The mains switch of a laboratory shaker must stay on the base, with its leads, when the plastic cover is lifted off. This part holds it.

- Switch: a bought snap-in rocker, long side level. It needs a cut-out of 19.4 × 12.9 mm in a wall 1.25 to 2 mm thick. Its body is 19 mm long and reaches 11 mm behind the wall's outer face, its terminals 17 mm.
- The switch's centre is 14 mm above a flat seat on the iron base. The seat is 50 mm long, from 15.5 mm left of the switch's centre to 34.5 mm right of it, seen from inside, and runs 16.5 mm inward from the wall's outer face. It is sunk 2 mm into the iron, and its inner corners have a radius of 5.5 mm.
- Two M3 threads in the seat, 10 mm inward from that face, lie 16.5 and 28.5 mm to the right of the switch's centre, seen from inside.
- The cover's side passes about 1 mm outside the wall.
- A finger presses the rocker with 5 N.
- Metal here could become live in a fault, so it must be earthed through the base.
- 5 to 40 °C; 3,000 a year.

One wall for the switch and one foot for the base make an angle with a single bend. Laser cutting and bending need no special tool for it at 3,000 a year.

It is 1.5 mm steel, within the 1.25 to 2 mm that the switch's barbs grip. The wall is 48 mm wide and 27 mm high. The cut-out's lower edge is 7.5 mm above the seat, well clear of the bend, which ends at 3 mm, so bending does not distort it.

The 15 mm foot has two 3.6 mm holes, both beside the switch. Under it, the body would block the screwdriver.

Strength is no concern. Pressing with 5 N at 14 mm gives 70 N mm at the bend, and 70 / (48 × 1.5² / 6) = 4 MPa.

Zinc plating protects the steel and still conducts, so the foot and its screws, on serrated washers, earth the bracket to the base.

The model, in build123d:

```python
"""Switch bracket. It keeps the mains switch and its leads on the chassis when the housing is lifted"""

from build123d import *

REAR = 167
WALL = 2.8
SWITCH_Z = 43
CHASSIS_GAP = 1.7
BACK_AT = (-80, REAR - WALL - CHASSIS_GAP, 29)
BACK_T = 1.5
BACK_FOOT = 15
BACK_HOLE_Y = -10
BRACKET_W, BRACKET_H, BRACKET_HOLES = 48, 27, (7, 19)
SWITCH_AT, SWITCH_HOLE = (-9.5, SWITCH_Z - BACK_AT[2]), (19.4, 12.9)  # cut-out for a 21 x 15 snap-in rocker in sheet of 1.25 to 2


def sheet_upright(width, height):
    """The upright leg of an angle from the end of its bend, seen from inside."""
    with BuildSketch() as face:
        with Locations((0, 2 * BACK_T)):
            Rectangle(width, height - 2 * BACK_T, align=(Align.CENTER, Align.MIN))
        fillet(face.vertices().group_by(Axis.Y)[-1], 2)
    return face.sketch


def bracket_face():
    with BuildSketch() as face:
        add(sheet_upright(BRACKET_W, BRACKET_H))
        with Locations(SWITCH_AT):
            RectangleRounded(*SWITCH_HOLE, 0.3, mode=Mode.SUBTRACT)
    return face.sketch


def sheet_foot(width, holes):
    with BuildSketch() as foot:
        with Locations((0, -2 * BACK_T)):
            Rectangle(width, BACK_FOOT - 2 * BACK_T, align=(Align.CENTER, Align.MAX))
        fillet(foot.vertices().group_by(Axis.Y)[0], 3)
        with Locations(*[(x, BACK_HOLE_Y) for x in holes]):
            Circle(1.8, mode=Mode.SUBTRACT)
    return foot.sketch


face = bracket_face()
width = BRACKET_W
holes = BRACKET_HOLES

with BuildPart() as angle:
    extrude(sheet_foot(width, holes), BACK_T)
    extrude(Plane.XZ * face, BACK_T)
    with BuildSketch(Plane.YZ):
        with Locations((-2 * BACK_T, 2 * BACK_T)):
            Circle(2 * BACK_T)
            Circle(BACK_T, mode=Mode.SUBTRACT)
            Rectangle(2 * BACK_T, 2 * BACK_T, align=(Align.MIN, Align.MAX), mode=Mode.INTERSECT)
    extrude(amount=width / 2, both=True)

result = angle.part
```
